- Pushes eight disposable tips off a pipette's nozzles when the thumb drives its sleeve 6 mm down.
- Datum: nozzle ends, up positive.
- Nozzles: eight at 9 mm pitch, 6.8 mm at the end, 7.7 mm at 13 mm, 7.9 mm at 23 mm.
- Tips: rims at 9 mm, 8.4 to 8.8 mm across. Each needs 6 N to loosen and at least 4 mm of push.
- The thumb may feel 25 N, of which springs and rubbing take 9 N.
- Sleeve: two shells that close round the bar. Their lower wall lies between 12 and 13.6 mm, with an opening of 73.3 x 10.2 mm. Ribs at x ±9 and ±27 end at 15 mm; the space between wall and ribs is 14.6 mm deep.
- Autoclaved at 121 °C.
- 3,000 a year.

Eight tips at once would need 48 N, and only 16 N is left for them. So the tips must go two at a time, at 12 N a pair.

The underside is stepped by 0.5 mm from pair to pair. At rest it stands 2 mm above the rims in the middle and 0.5 mm at the ends. The outer pair is loosened first, and the middle pair still gets 6 - 2 = 4 mm of push. The low ends also stop the row from being driven on much too far.

The holes are 8.1 mm at the top and about 8 mm at the stripping faces. They clear the nozzles by 0.17 mm a side and leave about 0.2 mm under the smallest rim, so there is little to spare either way.

A 1.2 mm flange along both long sides of the 4 mm thick body is trapped between wall and ribs, without screws. Polypropylene stands the autoclave and moulds in a simple two-part tool.

The part in CadQuery (millimetres):

```python
"""Stripper bar. Here z = 0 lies 11 above the nozzle ends, and z points up. Stands 0.5 to 2 above the seated collars: the tips leave in pairs, and the outer steps stop them from being driven on too far."""

import cadquery as cq

WALL = 1.6
DRAFT = 1
LEAST_DRAFT = 0.6
PITCH, STAGGER = 9, 3.75
CHANNELS = [((k - 3.5) * PITCH, STAGGER * (-1) ** k) for k in range(8)]
COVER_Y = 12
STRIPPER_Y, STRIPPER_HALF, STRIPPER_WIDE, STRIPPER_THICK, STRIPPER_HOLE = 11, 36.3, 10, 4, 8.1
STRIPPER_STEP = 0.5  # from one pair of tips to the next

step = COVER_Y + WALL + 0.2 - STRIPPER_Y
top = cq.Workplane("XY", origin=(0, 0, STRIPPER_THICK))

bar = top.rect(2 * STRIPPER_HALF, STRIPPER_WIDE).extrude(-STRIPPER_THICK, taper=LEAST_DRAFT)
flange = top.rect(2 * (STRIPPER_HALF - 2), STRIPPER_WIDE + 2).extrude(step - STRIPPER_THICK, taper=DRAFT)
bar = bar.union(flange)  # flange inside the covers

for k in (1, 2, 3):
    x0, x1 = k * PITCH, STRIPPER_HALF - 0.05
    for s in (-1, 1):
        bar = bar.union(
            cq.Workplane("XY")
            .center(s * (x0 + x1) / 2, 0)
            .rect(x1 - x0, STRIPPER_WIDE - 0.1)
            .extrude(-k * STRIPPER_STEP, taper=DRAFT)
        )

holes = (
    top.pushPoints([(x, 0) for x, _ in CHANNELS])
    .circle(STRIPPER_HOLE / 2)
    .extrude(-(STRIPPER_THICK + 3 * STRIPPER_STEP), taper=LEAST_DRAFT)
)
bar = bar.cut(holes)  # under the collar of a tip 1000

result = bar
```
